In a robot's gripper a spring pushes a wedge down to close the jaws, and air at 6 bar lifts it to open them. You design what joins spring, air and wedge.

Take the wedge's top face, jaws open, as z = 0. The wedge is held by an M4 screw from below, which reaches 8 mm beyond its top face. A 10 mm guide bore with its own seal runs from z = 1 to 7, where the floor of a 40 mm cylinder begins. The cylinder's lid stops the upward travel at z = 25.5, with a rim from 17.4 to 20 mm in radius. Travel is 11 mm, and the floor must stop it. Air enters at the cylinder's wall, just above the floor, by a 3.3 mm hole whose upper edge is at z = 10.05; the O-ring must stay above it.

The spring is 34 mm outside, of 3.6 mm wire, and pushes with up to 477 N. An O-ring 37 × 1.5 seals against the cylinder. Expect millions of strokes and damp air. 600 a year.

Disc and rod have to stay square to slide in two bores at once, so they are turned in one piece. Stainless 303 doesn't rust in damp air and cuts well.

The cylinder is 18.5 mm high and the travel 11 mm, which leaves 7.5 mm: a 6 mm disc and a 1.5 mm hub below it. The 16 mm hub meets the floor first, so air can get under the disc. A flat disc would lie on the floor and shut the air out.

A recess 34.8 mm wide and 3.5 mm deep centres the spring. The 2.5 mm web under it carries 477 N from the spring's mean radius to the hub: about 68 N mm per mm of the hub's edge, or 65 MPa.

The O-ring groove is 1.2 mm deep to the cylinder's wall and squeezes the cord by a fifth. The rod is 9.94 mm, with an M4 thread in its end.

The part in FreeCAD (millimetres):

```python
"""Piston, drawn with the jaws open. The wedge's top face, z = 0 in the brief, lies at z = -35 here."""

import math
import FreeCAD as App
import Part
from FreeCAD import Vector

PITCH = {2: 0.4, 2.5: 0.45, 3: 0.5, 4: 0.7, 5: 0.8, 6: 1}
LEAD_IN = 0.5
CYLINDER = 20
CYLINDER_FLOOR = -28
ROD = 5
STROKE = 11
SPRING_ROOM = 17.4
SPRING_SEAT = -13
GROOVE_DEEP, GROOVE_WIDE = 1.2, 2
PISTON_Z, PISTON_THICK = -9.5, 6
WEDGE_Z = -35
FLIP = App.Rotation(Vector(1, 0, 0), 180)


def turned(profile):
    """The solid of revolution about z of a closed run of (radius, z)."""
    points = [Vector(r, 0, z) for r, z in profile]
    face = Part.Face(Part.makePolygon(points + points[:1]))
    return face.revolve(Vector(0, 0, 0), Vector(0, 0, 1), 360)


def ring(inner, outer, low, high):
    return turned([(inner, low), (outer, low), (outer, high), (inner, high)])


def tapped(m, deep):
    """A blind thread from z = 0 down, with its tap drill three pitches deeper."""
    core, end = (m - PITCH[m]) / 2, -deep - 3 * PITCH[m]
    return turned([(0, 0), (m / 2, 0), (m / 2, -deep), (core, -deep), (core, end), (0, end)])


def recess(r, face, deep):
    """A centring recess, from its mouth to the middle of its floor."""
    return [(r + LEAD_IN, face), (r, face + math.copysign(LEAD_IN, deep)), (r, face + deep), (0, face + deep)]


def broken_edge(r, face, by):
    """A chamfer from an end face to the rim, which lies above (+) or below (-) that face."""
    return [(r - abs(by), face), (r, face + by)]


def piston_top():
    return broken_edge(CYLINDER - 0.05, PISTON_Z, -0.3)


def piston_rod():
    r, rod, low = CYLINDER - 0.05, ROD - 0.03, PISTON_Z - PISTON_THICK
    return [(rod - LEAD_IN, WEDGE_Z), (rod, WEDGE_Z + 1), (rod, CYLINDER_FLOOR + STROKE), (8, CYLINDER_FLOOR + STROKE), (8, low), (r - 0.3, low), (r, low + 0.3)]


def seal_groove(bore, z):
    """For an O-ring of 1.5 cord, squeezed by a fifth."""
    return bore - GROOVE_DEEP, z - GROOVE_WIDE / 2, z + GROOVE_WIDE / 2


floor, low, high = seal_groove(CYLINDER, PISTON_Z - PISTON_THICK / 2)
part = turned([(0, WEDGE_Z), *piston_rod(), *piston_top()[::-1], *recess(SPRING_ROOM, PISTON_Z, SPRING_SEAT - PISTON_Z)])
part = part.cut(ring(floor, CYLINDER, low, high))
part = part.cut(tapped(4, 9.5).transformed(App.Placement(Vector(0, 0, WEDGE_Z), FLIP).toMatrix()))

result = part
Part.show(result)
```
